This link carries a robot thumb from its base joint to its middle joint. The thumb works one arm of a glove puppet. Two links a year.

Measured in mm from the base joint's axis, along x; z runs along the thumb and y toward the palm:
- The base servo's output points to -x. Its boss ends at x -7.5, the horn's outer face is at x -12.5, and the arm is 7.5 x 3 x 1.2 on a 5 mm hub.
- The block round that servo is 15 wide, reaches y 6.2 and has its top at z -6.5. The servo's case, 8 (y) x 12 (x), stands out of it up to z 4, where its corners have a radius of 2. The joint bends from -15° to 90°.
- The middle joint's axis is parallel, at z 38. Its servo is held by this part: case 8 (y) x 12 (x), from z 26 to 42, output to -x, with a 3.6 ear at the lower end. It must be replaceable.
- Leads run beside the link and need open space. A 0.8 wire tie round this part, at z 21.8, holds them to it.
- Stall torques: 0.15 N m at the base joint and in the thumb's sideways swing, 0.035 at the middle joint.

Since the leads run outside, the link needn't be a shell. It is an open bracket: a side plate on the horn, a cross arm to the middle, a 6 mm square neck and a holder for the next servo. PLA is printed with the link lying on its back, so that the layers run along the neck.

The cross arm is 3.3 mm thick and starts 6.7 mm above the axis. In a full bend it lies 0.5 mm beyond the block's face and 2 mm above its top, so the two are 2.1 mm apart. The servo's case comes closer, halfway through the bend: its rounded corner reaches 2 x 1.41 + 2 = 4.8 mm from the axis, which leaves 1.9 mm. The side plate is 4.5 mm thick. Beside the hub's bore it keeps a section modulus of 13 mm³, so a sideways stall gives 150 / 13 = 12 MPa.

The holder is 15 x 11.2 x 8.5 mm. Its pocket takes only 3.5 mm of the servo's case, with ribs for grip and a screw through the ear. The flank ribs are 2.1 mm apart, the lower ones 11.6 mm below the joint. A push of 35 / 55 = 0.64 N at the thumb's tip, 55 mm beyond the joint, stalls the servo and loads them with 0.64 x (55 + 11.6) / 2.1 = 20 N.

A sideways stall asks more of the holder. The swing's axis lies 3 mm below the base joint's, so at the tip, 96 mm above it, the push is 150 / 96 = 1.56 N. Along x only the mouth's rib at z 28.5 and the screwed ear at z 24 hold the case, so the rib bears 1.56 x (93 - 24) / 4.5 = 24 N and the ear 1.56 x (93 - 28.5) / 4.5 = 22 N. That short hold is the price of an open link; play there is to be tested, under the sideways push too.

The part in build123d (millimetres):

```python
"""Thumb link. Open first link of the thumb: side plate, cross arm, neck and the holder of the next servo."""

from typing import NamedTuple
from build123d import *

FIT = 0.2  # play a side in printed pockets
RUN = 0.5  # gap between two printed pieces that pass each other
LEAD_IN = 0.4  # chamfer at the mouths of pockets and seats
RIB_FOOT, RIB_LAND, RIB_BITE = 1.2, 0.4, 0.04  # ribs round each small servo's pocket, which take up its play
MINI_W = 8
MINI_H = 12
MINI_AXIS = 4
MINI_EDGE = 1
MINI_EAR, MINI_EAR_T, MINI_EAR_SEAT, MINI_EAR_PITCH = 3.6, 1, 2.5, 2  # one ear; that at the output end is clipped off
MINI_BOSS_TOP = 7.5
MINI_SPLINE_D = 3
MINI_SPLINE_TOP = 11
MINI_HEAD_CLEAR = 3.6
EAR_PILOT = 1.2
EAR_PILOT_L = 5.6
HORN_FACE = 12.5
HORN_REACH, HORN_W, HORN_T, HUB_BORE = 7.5, 3, 1.2, 5.1
HORN_RAMP = 0.3  # lead-in of the two ribs that grip a horn's arm
ARM_SCREW_AT = 6
ARM_PILOT = 0.9
ARM_PILOT_L = 3.4
CHEEK_IN = 9.8
CHEEK_HALF = 4.5
CHEEK_TAIL = 4
CHEEK_BOSS = 8  # a side plate that alone carries its link is thickened inward to here
ROOT_ROOM = 6.7
SLEEVE_LAP = 3.6  # only for a default that this part overrides
POCKET_LIP = 7.8  # only for a default that this part overrides
THUMB_ARM_TOP, THUMB_NECK, THUMB_HOLDER, THUMB_HOLDER_Z = 10, 6, (15, 11.2), (-17, -8.5)


class Mini(NamedTuple):
    """A size of sub-micro servo, with its figures at 5 V."""
    name: str
    length: float
    grams: float
    stall: float  # N m
    amps: float  # at stall
    speed: float  # degrees a second, without load

    @property
    def end(self):
        return MINI_AXIS - self.length

    @property
    def ear_hole(self):
        return self.end - MINI_EAR_PITCH


SHORT = Mini("Finger servo", 16, 2.5, 0.035, 0.25, 600)  # for the lightly loaded outer joints
MEDIUM = Mini("Knuckle servo", 20, 5, 0.15, 0.5, 600)


class Digit(NamedTuple):
    """A finger or thumb. This part uses only its base length and its middle joint's servo; the rest is for other pieces of the hand."""
    name: str
    drop: float
    lengths: tuple  # base, middle, tip
    halves: tuple  # half widths: root, middle joint, tip joint, where the dome begins
    spread: tuple  # range
    pose: tuple
    servos: tuple = (MEDIUM, MEDIUM, MEDIUM, SHORT)  # of the same four joints
    back: float = 0  # how far the base joint bends backward
    side: int = 1  # the horns lie toward +x or -x
    horn_up: bool = False  # the spread horn's arm points up


THUMB = Digit("thumb", 0, (38, 22, 33), (0, 11.2, 9.3, 8.2), (-25, 45), (-21, -9, 4, 6), (MEDIUM, MEDIUM, SHORT, SHORT), back=15, side=-1)
UP = (Align.CENTER, Align.CENTER, Align.MIN)
DOWN = (Align.CENTER, Align.CENTER, Align.MAX)
CUT = Mode.SUBTRACT


def block(xs, ys, zs, mode=Mode.ADD):
    """A box between two values on each axis."""
    with Locations(tuple(sum(pair) / 2 for pair in (xs, ys, zs))):
        Box(*(abs(pair[1] - pair[0]) for pair in (xs, ys, zs)), mode=mode)


def both(half):
    return -half, half


def shaft_plane(side, z=0, way=1):
    """Where a servo lies across a link: its shaft toward that side at height z, its output end up (way 1) or down."""
    return Plane((0, 0, z), x_dir=(0, 0, way), z_dir=(side, 0, 0))


def horn_seat(plane, bend=True, reach=HORN_REACH):
    """Keyhole pocket for a small horn, with a pilot for the arm's screw. At a bend it has a groove for the spline to slide in by."""
    hub = HUB_BORE / 2
    with BuildPart(mode=Mode.PRIVATE) as seat:
        with BuildSketch(Plane.XY.offset(HORN_FACE)):
            SlotCenterPoint(((reach - HORN_W / 2) / 2, 0), (0, 0), HORN_W + 2 * FIT)
        extrude(amount=-HORN_T)
        with BuildSketch(Plane.YZ):  # a rib along each flank takes the arm's torque, so that the screw only holds it down
            with Locations((HORN_W / 2, HORN_FACE)):
                Polygon((FIT, 0), (-RIB_BITE, -HORN_RAMP), (-RIB_BITE, -HORN_T), (FIT, -HORN_T), align=None)
            mirror(about=Plane.YZ)
        extrude(amount=ARM_SCREW_AT, dir=(1, 0, 0), mode=CUT)
        with Locations((0, 0, HORN_FACE)):
            Cylinder(hub, HORN_FACE - MINI_BOSS_TOP, align=DOWN)
            Cone(hub, hub + LEAD_IN, LEAD_IN, align=DOWN)
        with Locations((ARM_SCREW_AT, 0, HORN_FACE - HORN_T)):
            Cylinder(ARM_PILOT / 2, ARM_PILOT_L, align=DOWN)
        if bend:
            block((-CHEEK_TAIL - 1, 0), both(MINI_SPLINE_D / 2 + FIT), (MINI_BOSS_TOP, MINI_SPLINE_TOP + FIT))
    add(plane.location * seat.part, mode=CUT)


def pilot(plane, servo, depth=EAR_PILOT_L):
    """Pilot hole for the ear screw of a small servo."""
    with Locations(plane.location * Pos(servo.ear_hole, 0, MINI_EAR_SEAT)):
        Cylinder(EAR_PILOT / 2, depth, align=DOWN, mode=CUT)


def ribbed_pocket(plane, servo, mouth, lead_in=LEAD_IN, lip=None):
    """Room for a small servo's case. Low ribs grip it all round behind the mouth and the lip, and by its flanks at the floor."""
    floor, rings, ramp = servo.end - FIT, [mouth - lead_in, *([lip] if lip else [])], (RIB_FOOT - RIB_LAND) / 2
    with BuildPart(mode=Mode.PRIVATE) as room:
        for x, play in ((mouth, FIT + lead_in), (mouth - lead_in, FIT)):
            with BuildSketch(Plane.YZ.offset(x)):
                RectangleRounded(MINI_W + 2 * play, MINI_H + 2 * play, MINI_EDGE + play - FIT)
        loft(ruled=True)
        extrude(room.faces().sort_by(Axis.X)[0], amount=mouth - lead_in - floor)
        for across, half, starts in ((Plane.XY, MINI_W / 2, [*rings, floor + RIB_FOOT]), (Plane.XZ, MINI_H / 2, rings)):
            with BuildSketch(across):
                with Locations(*[(x, half) for x in starts]):
                    Polygon((0, FIT), (-RIB_FOOT, FIT), (ramp - RIB_FOOT, -RIB_BITE), (-ramp, -RIB_BITE), align=None)
                mirror(about=Plane.XZ)
            extrude(amount=MINI_H, both=True, mode=CUT)
    add(plane.location * room.part, mode=CUT)


def servo_pocket(plane, servo, mouth=-SLEEVE_LAP - RUN, lip=-POCKET_LIP, depth=EAR_PILOT_L):
    """Pocket that a small servo is pushed into, ear first, with the way for its screw."""
    head = MINI_HEAD_CLEAR / 2 + FIT / 2
    ribbed_pocket(plane, servo, mouth, lip=lip)
    with BuildPart(mode=Mode.PRIVATE) as room:
        block((servo.ear_hole, servo.end), both(head), (MINI_EAR_SEAT, MINI_H / 2 + FIT))
        block((servo.end - MINI_EAR - FIT, servo.end - FIT), both(MINI_W / 2 + FIT), (MINI_EAR_SEAT, MINI_EAR_SEAT + MINI_EAR_T + 2 * FIT))
        with Locations((servo.ear_hole, 0, MINI_EAR_SEAT)):
            Cylinder(head, CHEEK_IN, align=UP)
    add(plane.location * room.part, mode=CUT)
    pilot(plane, servo, depth)


length = THUMB.lengths[0]
with BuildPart() as link:
    block((-HORN_FACE, -CHEEK_BOSS), both(CHEEK_HALF), (-CHEEK_TAIL, THUMB_ARM_TOP))
    block((-CHEEK_BOSS, THUMB_NECK / 2), both(CHEEK_HALF), (ROOT_ROOM, THUMB_ARM_TOP))
    block(both(THUMB_NECK / 2), both(THUMB_NECK / 2), (THUMB_ARM_TOP, length + THUMB_HOLDER_Z[0]))
    block(both(THUMB_HOLDER[0] / 2), both(THUMB_HOLDER[1] / 2), [length + z for z in THUMB_HOLDER_Z])
    servo_pocket(shaft_plane(-1, length), THUMB.servos[2], THUMB_HOLDER_Z[1], lip=None)
    horn_seat(shaft_plane(-1))

result = link.part
```
